Main cover of a round robot base, from the skirt up to the torso. Datum: the floor under the base's centre, x forward.

- A skirt of 332 mm inside radius surrounds the foot; at sides and back its top edge is at z = 54.
- Inside: chassis disc of 320 mm radius at z = 70 to 76, and a deck whose rear corners reach 300 mm radius at z = 208.
- The torso's foot, 300 mm across, stands on its top at z = 452.
- A fixed sleeve, 158.4 × 122.4 mm, passes the top, centred on x = 30; the lift's column, 140 × 110 mm, runs in it. The torso's leads pass the top behind it.
- A lidar looks forward: nothing ahead of x = 200 below z = 146.
- A battery, 210 wide and up to z = 144, slides out behind.
- Hands must reach the electronics from the back; air must pass at both sides.
- A lid closes the service opening and a door the battery's; each is screwed to four rubber nuts in 8 mm holes.
- Behind the air slots of each side lies a baffle, bonded to the cover by upright ribs 100 mm apart.
- Four 16 mm sonars at z = 182, bearings ±34.5° and ±39°; two dock pins, 50 mm apart, at z = 223.
- It gets kicked and wiped. 500 a year.

A cover 663 mm across and 405 mm high would need a very large injection tool, too much for 500 a year. It is round and narrows all the way up, so one open form releases it: vacuum-formed ABS with a 2.5 mm wall.

The foot is 331.5 mm in radius and starts at z = 47, so its edge hides 7 mm behind the skirt. Above the deck the flank curves in to a neck of 152 mm radius that turns up into the torso.

All openings are trimmed after forming. The front is cut away below z = 146 for the lidar, the back 216 mm wide for the battery. Higher up, a 210 mm wide service opening has 35 mm corners, which don't start cracks. Five slots a side, each 10 mm high, are cut with a disc for air. The 8 mm strips between them are too weak for a kick on their own; the baffle's ribs carry them. The hole at the top, 159.4 × 123.4 mm, leaves 0.5 mm round the sleeve. Trimming a formed cover can be out by some 0.3 mm, so at least 0.2 mm stays free; a gap of 0.1 mm is 0.2 mm too small for that, and then the sleeve doesn't enter. Sonars, dock pins, nuts and leads get drilled holes.

The part in build123d (millimetres):

```python
"""Bell."""

import functools
from build123d import *

LEFT = (0, 1, 0)
PLAN = Plane.XY
SIDE = Plane.XZ
CUT, KEEP = Mode.SUBTRACT, Mode.INTERSECT
WALL = 2.5
DECK_Z = 200
DECK_T = 8
DECK = DECK_Z + DECK_T
DOORWAY = 108
DOORWAY_TOP = 146
DOCK_PINS = [(-25, DECK + 15), (25, DECK + 15)]
SONAR_D = 16
BELL = [(331.5, 47), (325, 150), (306, 225), (266, 320), (204, 402), (172, 430)]  # radius, height
BELL_TOP, BELL_NECK_R = 452, 152  # the bell's neck turns up into the torso's foot
A_SLOT_X = 208
A_SLOT_Z = (82, DOORWAY_TOP)
A_SONARS, A_SONAR_Z = (34.5, 39, -34.5, -39), 182
LOUVRE_SPAN, LOUVRE_Z, LOUVRE_W, LOUVRE_CUTTER, LOUVRE_CUT = (78, 132), range(139, 212, 18), 10, 125, 9  # bearings; the disc that cuts them, and how deep
SERVICE_WAY = (195, 278, 105)
LID_SCREWS = [(154, 320), (206, 320), (148, 385), (212, 385)]
A_DOOR_SCREWS = [(a, z) for a in (158.5, 201.5) for z in (92, 140)]
BELL_WAY = (-85, 0)
COLUMN = (-40, 100, -55, 55)
SLEEVE_GAP = 4
HEAD_ROOM = 3


def facing(origin, z_dir, x_dir):
    return Plane(origin, x_dir=x_dir, z_dir=z_dir)


def outline(points, r=0, plane=PLAN):
    """A polygon with corners of radius r, or of the radius that a point gives as its third number."""
    with BuildSketch(plane) as sketch:
        with BuildLine():
            Polyline(*[p[:2] for p in points], close=True)
        make_face()
        for x, y, radius in [(*p, r)[:3] for p in points]:
            if radius:
                fillet(sketch.vertices().sort_by_distance((x, y, 0))[0], radius)
    return sketch.sketch


def oblong(x0, x1, y0, y1, r=0, plane=PLAN):
    return outline([(x0, y0), (x1, y0), (x1, y1), (x0, y1)], r, plane)


def boss(d, z0, z1, at=((0, 0),), plane=PLAN, mode=Mode.ADD):
    """Cylinders from z0 to z1 above the plane."""
    with Locations(*[plane.location * Pos(x, y, (z0 + z1) / 2) for x, y in at]):
        return Cylinder(d / 2, abs(z1 - z0), mode=mode)


def holes(d, z0, z1, at=((0, 0),), plane=PLAN):
    boss(d, z0, z1, at, plane, CUT)


def roll_line(r, start, end, centre=(0, 0)):
    """An arc of radius r about the centre, from one bearing to another."""
    with BuildLine() as line:
        CenterArc((0, 0), r, 0, end - start)
    return Pos(centre) * Rot(0, 0, start) * line.wire()


@functools.cache
def bell_curve():
    return Edge.make_spline([Vector(r, 0, z) for r, z in BELL], [Vector(-0.04, 0, 1), Vector(-0.8, 0, 0.6)])


def on_bell(bearing, z):
    """The plane that touches the bell at that bearing and height."""
    spot = Vector(bell_curve().intersect(PLAN.offset(z)).vertex())
    way = bell_curve().tangent_at(spot)
    return Plane(Rot(0, 0, bearing) * facing(spot, (way.Z, 0, -way.X), LEFT).location)


def bell_section(inset):
    """Half the bell's section, that far inside its skin."""
    curve = bell_curve()
    spots = [(curve @ (k / 12), curve % (k / 12)) for k in range(13)]
    points = [(p.X - inset * t.Z, p.Z + inset * t.X * (k > 0)) for k, (p, t) in enumerate(spots)]
    with BuildSketch(SIDE) as sketch:
        with BuildLine():
            flank = Spline(*points, tangents=[(t.X, t.Z) for _, t in (spots[0], spots[-1])])
            crown = TangentArc(flank @ 1, (BELL_NECK_R - 0.72 * inset, BELL_TOP - inset), tangent=flank % 1)
            Polyline(crown @ 1, (0, BELL_TOP - inset), (0, BELL[0][1]), flank @ 0)
        make_face()
        fillet(vertices().sort_by_distance(crown @ 1)[0], max(3.5 - inset, 1))
    return sketch.sketch


@functools.cache
def bell_body(inset):
    with BuildPart() as p:
        revolve(bell_section(inset), Axis.Z)
    return p.part


def bell_holes():
    """Diameter and place of each drilled hole: sonars, the dock's pins, the nuts of lid and door, and the torso's leads."""
    return ([(SONAR_D, on_bell(a, A_SONAR_Z)) for a in A_SONARS] + [(20, on_bell(a, DOCK_PINS[0][1])) for a in (175.3, 184.7)]
            + [(8, on_bell(*at)) for at in LID_SCREWS + A_DOOR_SCREWS] + [(24, Plane((*BELL_WAY, BELL_TOP)))])


def louvre_track(z):
    """The radius on which the disc runs that cuts the air slot at that height."""
    return on_bell(0, z).origin.X - LOUVRE_CUT + LOUVRE_CUTTER / 2


def louvre(z):
    start, end = LOUVRE_SPAN
    with BuildSketch(PLAN.offset(z)) as sketch:
        SlotArc(roll_line(louvre_track(z), start, end), LOUVRE_CUTTER)
        mirror(about=SIDE)
    return sketch.sketch


def column_way(play=SLEEVE_GAP + 2.7, z=0, heads=HEAD_ROOM):  # 0.5 clear of the sleeve, for the trimming
    """The outline of the column and its screw heads, with play: the opening that it and its sleeve run through."""
    return oblong(COLUMN[0] - play - heads, COLUMN[1] + play + heads, COLUMN[2] - play, COLUMN[3] + play, 20 + play, PLAN.offset(z))


def service_way():
    """The opening in the bell's back, from above; its lid laps over it."""
    inner, outer, half = SERVICE_WAY
    with BuildSketch() as sketch:
        Circle(outer)
        Circle(inner, mode=CUT)
        add(oblong(-400, 0, -half, half), mode=KEEP)
        fillet(vertices(), 35)
    return sketch.sketch


def bell_notch():
    """For the lidar's slot, and for the battery."""
    return oblong(A_SLOT_X - 8, 400, -300, 300) + oblong(-400, -280, -DOORWAY, DOORWAY)


with BuildPart() as p:
    add(bell_body(0))
    add(bell_body(WALL), mode=CUT)
    extrude(column_way(), BELL_TOP + 1, mode=CUT)
    extrude(bell_notch(), A_SLOT_Z[1], mode=CUT)
    extrude(service_way(), BELL_TOP, mode=CUT)
    for z in LOUVRE_Z:
        extrude(louvre(z), LOUVRE_W / 2, both=True, mode=CUT)
    for d, plane in bell_holes():
        holes(d, -8, 2, plane=plane)

result = p.part
```
